This piece carries one steered wheel of a patrol robot and hangs on its suspension arm. Heights count from the kingpin's flange face, distances from its axis. Two 20 x 42 x 12 angular contact bearings start at 19 and 39 mm, their lines of contact 34 mm apart; a 42 mm seal 7 mm wide starts at 11. Above turns a 59.2 mm gear, at 58 to 66, with a 16 mm pinion 36 mm off the axis. A motor plate closes the top at 70. The arm meets it 80 mm inboard, with M6 screws 44 mm apart at height 58, and from below at height 11, 72 mm inboard. A damper stud, M8, enters one end face, 60 mm from the axis, at height 60; on half the corners it is the opposite end. The wheel puts 86 N m across the bearings, the damper about 950 N on its stud. Outdoors, wet; 1,200 a year.

Nearly every face here is a seat or a thread, so I mill it from a 6061-T6 block on five sides. The block is 115.5 by 120 by 59 mm.

Both bearings sit in 42 mm bores with 0.02 mm of interference, against a 36 mm shoulder 8 mm long. The 86 N m becomes 86 / 0.034 = 2.5 kN on each bearing, or 5 MPa over 42 by 12 mm, which is low.

The gear room is 15 mm deep and leaves 1.9 mm beside the gear's tips outboard. Inboard of the bores a pocket of 37 by 110 mm goes down to a 4 mm floor and takes out about 0.43 kg. It leaves 5 mm of wall round the bearings, and 17 mm at the arm, where the M6 threads need it. Both end faces have the M8 thread, so one housing serves left and right; a plug shuts the free one. Two reamed holes in the underside take pins that stop the steering.

The model, in CadQuery:

```python
"""Steering housing."""

from math import asin, cos, degrees, radians, sin, sqrt
import cadquery as cq

SEAT_FIT = 0.02
TRACK = 570
KING_Z = 184
KING_BEARING, KING_BEARINGS_AT = (20, 27, 42, 12), (19, 39)  # 7004 AC back to back: their lines of contact meet the axis 34 apart
MODULE = 0.8
GEAR_TEETH = 72
PINION_TEETH = 18
GEAR_CENTRES = MODULE * (GEAR_TEETH + PINION_TEETH) / 2
PINION_ANGLE = -75
STEER, STOP_R, STOP_ANGLE, STOP_PIN = 95, 36, 145, (6, 16)  # a pin in the steering arm runs between two in the housing
PINION_AT = (GEAR_CENTRES * cos(radians(PINION_ANGLE)), GEAR_CENTRES * sin(radians(PINION_ANGLE)))
HOUSING_X, HOUSING_HALF, HOUSING_Z, HOUSING_R = (-80, 35.5), 60, (11, 70), 14
GEAR_ROOM_Z, HOUSING_FLOOR, PLATE_THREAD, STUD_THREAD = 55, 15, 12, 20
FACE_SLOT = (-35, 26, 44, 10, 2.5)  # x, z, length, height, depth
PLATE_T = 3
PLATE_SCREWS, PLATE_DOWELS, PLATE_DOWEL = [(-67, -12), (-68, 42), (12, 48)], [(-70, -42), (24, 49)], (4, 10)
TIE_SEAT = 49  # one motor screw comes up through the housing, and holds the plate's fourth corner
WORM_MOTOR = dict(box=(58, 40, 33), end=18, pitch=(48, 30))
ARM_SCREW_Y, ARM_SCREW_Z, ARM_SCREW_X = 22, 58, -72
DAMPER_L = 130
HULL_EYE = (161, 280)
STUD_Z = 60
ARM_EYE = (HULL_EYE[0] + sqrt(DAMPER_L**2 - (HULL_EYE[1] - KING_Z - STUD_Z) ** 2), KING_Z + STUD_Z)
STUD_X = ARM_EYE[0] - TRACK / 2
SIDES = (1, -1)


def holes(d, start, end, places, on="XY"):
    return cq.Workplane(on).workplane(offset=start).pushPoints(places).circle(d / 2).extrude(end - start)


PITCH = {3: 0.5, 4: 0.7, 5: 0.8, 6: 1, 8: 1.25}


def tapped(d, start, end, places):
    """Blind threads, drilled three pitches deeper."""
    drilled = end + 3 * PITCH[d] * (1 if end > start else -1)
    return holes(d, start, end, places).union(holes(d - PITCH[d], start, drilled, places))


UNDER_PIN = 1


def reamed(d, start, end, places):
    """Blind holes for pressed pins, drilled a little deeper."""
    drilled = end + UNDER_PIN * (1 if end > start else -1)
    return holes(d, start, end, places).union(holes(d - 0.2, start, drilled, places))


def motor_holes(box, end, pitch):
    return [(end - box[0] / 2 + u * pitch[0] / 2, v * pitch[1] / 2) for u in (-1, 1) for v in (-1, 1)]


bottom, top = HOUSING_Z
KING_SEAT = (KING_BEARING[2] - SEAT_FIT) / 2
KING_CHAMFER = 0.6
KING_BORE = [
    (0, bottom),
    (KING_SEAT + KING_CHAMFER, bottom),
    (KING_SEAT, bottom + KING_CHAMFER),
    (KING_SEAT, KING_BEARINGS_AT[0] + KING_BEARING[3]),
    (18, KING_BEARINGS_AT[0] + KING_BEARING[3]),
    (18, KING_BEARINGS_AT[1]),
    (KING_SEAT, KING_BEARINGS_AT[1]),
    (KING_SEAT, GEAR_ROOM_Z - KING_CHAMFER),
    (KING_SEAT + KING_CHAMFER, GEAR_ROOM_Z),
    (0, GEAR_ROOM_Z),
]  # two 7004 bearings and a 25 x 42 x 7 seal
STEER_MOTOR_HOLES = [(PINION_AT[0] + u, PINION_AT[1] + v) for u, v in motor_holes(**WORM_MOTOR)]
TIE_SCREW = STEER_MOTOR_HOLES[2]
STOP_ANGLES = [radians(STOP_ANGLE + side * (STEER + 2 * degrees(asin(STOP_PIN[0] / 2 / STOP_R)))) for side in SIDES]
HOUSING_STOPS = [(STOP_R * cos(a), STOP_R * sin(a)) for a in STOP_ANGLES]
GEAR_ROOM = [(-63, -55, 9), (-16, -55, 6), (-16, -44.5, 3), (31.5, -44.5, 9), (31.5, 43, 9), (-16, 43, 3), (-16, 55, 6), (-63, 55, 9)]  # x, y, corner radius
DEEP_POCKET = (37, 110, 9, (-44.5, 0))

housing = (
    cq.Workplane("XY", origin=(sum(HOUSING_X) / 2, 0, bottom))
    .rect(HOUSING_X[1] - HOUSING_X[0], 2 * HOUSING_HALF)
    .extrude(top - bottom)
    .edges("|Z")
    .fillet(HOUSING_R)
)

gear_room = (
    cq.Workplane("XY")
    .workplane(offset=GEAR_ROOM_Z)
    .polyline([(x, y) for x, y, _ in GEAR_ROOM])
    .close()
    .extrude(top - GEAR_ROOM_Z)
)
for x, y, radius in GEAR_ROOM:
    corner = cq.selectors.NearestToPointSelector((x, y, (GEAR_ROOM_Z + top) / 2))
    gear_room = gear_room.edges("|Z").edges(corner).fillet(radius)

width, length, radius, centre = DEEP_POCKET
deep_pocket = (
    cq.Workplane("XY", origin=(*centre, HOUSING_FLOOR))
    .rect(width, length)
    .extrude(GEAR_ROOM_Z - HOUSING_FLOOR)
    .edges("|Z")
    .fillet(radius)
)

king_bore = cq.Workplane("XZ").polyline(KING_BORE).close().revolve(360, (0, 0), (0, 1))

housing = (
    housing.cut(gear_room)
    .cut(deep_pocket)
    .cut(king_bore)
    .cut(tapped(4, top, top - PLATE_THREAD, PLATE_SCREWS))
    .cut(holes(4.5, bottom, top, [TIE_SCREW]))
    .cut(holes(8, bottom, TIE_SEAT, [TIE_SCREW]))
    .cut(reamed(PLATE_DOWEL[0], top, top + PLATE_T - PLATE_DOWEL[1], PLATE_DOWELS))
    .cut(reamed(STOP_PIN[0], bottom, bottom + STOP_PIN[1] / 2, HOUSING_STOPS))
    .cut(tapped(6, bottom, bottom + 14, [(ARM_SCREW_X, y) for y in (-ARM_SCREW_Y, ARM_SCREW_Y)]))
    .cut(holes(6, HOUSING_X[0], -60, [(y, ARM_SCREW_Z) for y in (-ARM_SCREW_Y, ARM_SCREW_Y)], "YZ"))
)

x, z, length, height, depth = FACE_SLOT
for side in SIDES:  # one face takes the damper's stud and the other a plug, so one housing serves left and right
    face_slot = (
        cq.Workplane("XZ")
        .workplane(offset=side * (HOUSING_HALF - depth))
        .center(x, z)
        .slot2D(length, height)
        .extrude(side * depth)
    )
    stud_hole = holes(8, side * (HOUSING_HALF - STUD_THREAD), side * HOUSING_HALF, [(STUD_X, STUD_Z)], "XZ")
    housing = housing.cut(stud_hole).cut(face_slot)

result = housing
```
